A slim length sensor runs alongside the leg cylinder of a hopping robot and is held at two levels, 250 mm apart. Design the holder for one level; both levels use the same piece, so two a year.

Requirements, with the cylinder's axis as datum:
- cylinder barrel: 28 mm outside, thin stainless tube, no holes allowed in it;
- sensor case: 13 mm outside, 56 g, its axis parallel and 31 mm away;
- the sensor must be adjustable along and about the leg, then stay put through landings of about 8 g;
- one M3 screw should do for both tubes, reached from the side.

Neither tube may be drilled, so the holder grips both by friction. It is milled from 8 mm 6061-T6 plate with both seats bored in the same setting, which keeps the axes parallel and 31 mm apart.

A 1.5 mm slit runs from the barrel's seat through the sensor's seat and out at the end. That leaves two fingers joined only by the ring round the barrel, so one M3 screw closes both seats. It stands 20.5 mm from the barrel's axis, in the 10.5 mm of metal between the seats. One finger has a clearance hole and the other the thread, so there is no nut to hold.

The ring is 35 mm across, with a 3.5 mm wall that can flex. The fingers are 18 mm wide together and leave 2.5 mm round the sensor. The load is small: 56 g at 8 g is about 4.4 N, shared by two clamps. Both seats have lead-ins for sliding the clamp on.

The part in CadQuery (millimetres):

```python
"""Barrel clamp."""

import cadquery as cq

CLEAR = {3: 3.4, 4: 4.5, 5: 5.5}
LEAD = 0.5
LEG_CYL = dict(bore=25, barrel_d=28, barrel_l=319, nose_d=19, nose_l=20, rod_d=10, rod_l=374)
SLIT = 1.5
POT_AT = 31
POT_D = 13
CLAMP_T = 8
CLAMP_D = 35
CLAMP_W = 18
CLAMP_R = 4
CLAMP_SCREW_X = 20.5


def led_in(body, x, diameter):
    """A fitting hole with a lead-in, through the clamp from its top face."""
    return (
        body.faces(">Z")
        .workplane(origin=(x, 0, CLAMP_T / 2))
        .cskHole(diameter, diameter + 2 * LEAD, 90)
    )


def clamp_blank():
    arm = (
        cq.Workplane("XY", origin=(POT_AT / 2, 0, -CLAMP_T / 2))
        .slot2D(POT_AT + CLAMP_W, CLAMP_W)
        .extrude(CLAMP_T)
    )
    return (
        cq.Workplane("XY", origin=(0, 0, -CLAMP_T / 2))
        .circle(CLAMP_D / 2)
        .extrude(CLAMP_T)
        .union(arm)
        .edges("|Z")
        .edges("<X")
        .fillet(CLAMP_R)
    )


clamp = clamp_blank()
for x, diameter in ((0, LEG_CYL["barrel_d"]), (POT_AT, POT_D)):
    clamp = led_in(clamp, x, diameter)
clamp = clamp.cut(cq.Workplane("XY").box(2 * POT_AT, SLIT, CLAMP_T, centered=(False, True, True)))

# clearance on the +Y side of the slit, thread core on the other
screw = cq.Workplane("XZ", origin=(CLAMP_SCREW_X, 0, 0))
clamp = clamp.cut(screw.circle(CLEAR[3] / 2).extrude(-CLAMP_W / 2))
clamp = clamp.cut(screw.circle(3 / 2).extrude(CLAMP_W / 2 + 1))

result = clamp
```
